An orbiting grinding head hangs from a taper shank. This plate joins the shank to the head's round body and must keep the two in line.

Body side:
- pilot, 99.92 mm diameter, 3 high
- six M6 threads on a 66 mm radius, at 30° and every 60°
- two 3 mm oil ways at ±58 mm on the 0° line, each to be fed by a pressed-in ball oiler, 6 x 7 mm

Shank side:
- flange, 92 mm diameter, with a spigot 39.97 x 4 mm
- six M6 x 12 screws on a 38 mm radius, at 30° and every 60°, reaching 7.5 mm past the flange

Loads: 13 kg hanging, and 20 N sideways about 250 mm below. Nothing may project beyond a 190 mm circle. Yearly need: 100.

Two centring fits and two parallel faces decide whether the head hangs true. I turn the plate from 42CrMo4, grind both faces parallel and blacken it. It is 152 mm across and 11 thick.

A recess 100 mm wide and 3.5 deep takes the body's pilot with 0.5 mm to spare below, so the outer faces meet first. A 40 mm bore takes the shank's spigot. Over the recess 7.5 mm of steel remains, and the flange screws use all of it as thread. The side load's 5 N m is only about 45 N on the worst of six M6 screws at 38 mm radius.

The body screws sit in counterbores 6.5 mm deep, outside the flange, so their heads stay below the face. Two 6 mm holes go right through at ±58 mm for the oilers.

The part in CadQuery (millimetres):

```python
"""Back plate."""

import cadquery as cq

BODY_END = 242
PILOT_D = 100
PILOT_H = 3
GAP = 0.5
OILER_X = 58
OILER_SEAT_D = 6
PLATE_D, PLATE_END, PLATE_SCREW_R = 152, 253, 66
CENTRE_D = 40
FLANGE_HOLE_D, FLANGE_HOLE_CBORE, FLANGE_HOLE_CBORE_DEPTH = 6.6, 11, 6.5
FLANGE_SCREW_R = 38
FLANGE_TAP_D = 6

# Plate with chamfered rims
plate = (
    cq.Workplane("XY", origin=(0, 0, BODY_END))
    .circle(PLATE_D / 2)
    .extrude(PLATE_END - BODY_END)
    .faces(">Z").edges().chamfer(1)
    .faces("<Z").edges().chamfer(0.5)
)

# Centre bore, with the pilot recess on the body side
plate = (
    plate.faces("<Z").workplane()
    .cboreHole(CENTRE_D, PILOT_D, PILOT_H + GAP)
)

# Plate screws, flange screws and oilers
result = (
    plate.faces(">Z").workplane()
    .polarArray(PLATE_SCREW_R, 30, 360, 6)
    .cboreHole(FLANGE_HOLE_D, FLANGE_HOLE_CBORE, FLANGE_HOLE_CBORE_DEPTH)
    .faces(">Z").workplane()
    .polarArray(FLANGE_SCREW_R, 30, 360, 6)
    .hole(FLANGE_TAP_D)
    .faces(">Z").workplane()
    .pushPoints([(OILER_X, 0), (-OILER_X, 0)])
    .hole(OILER_SEAT_D)
)
```
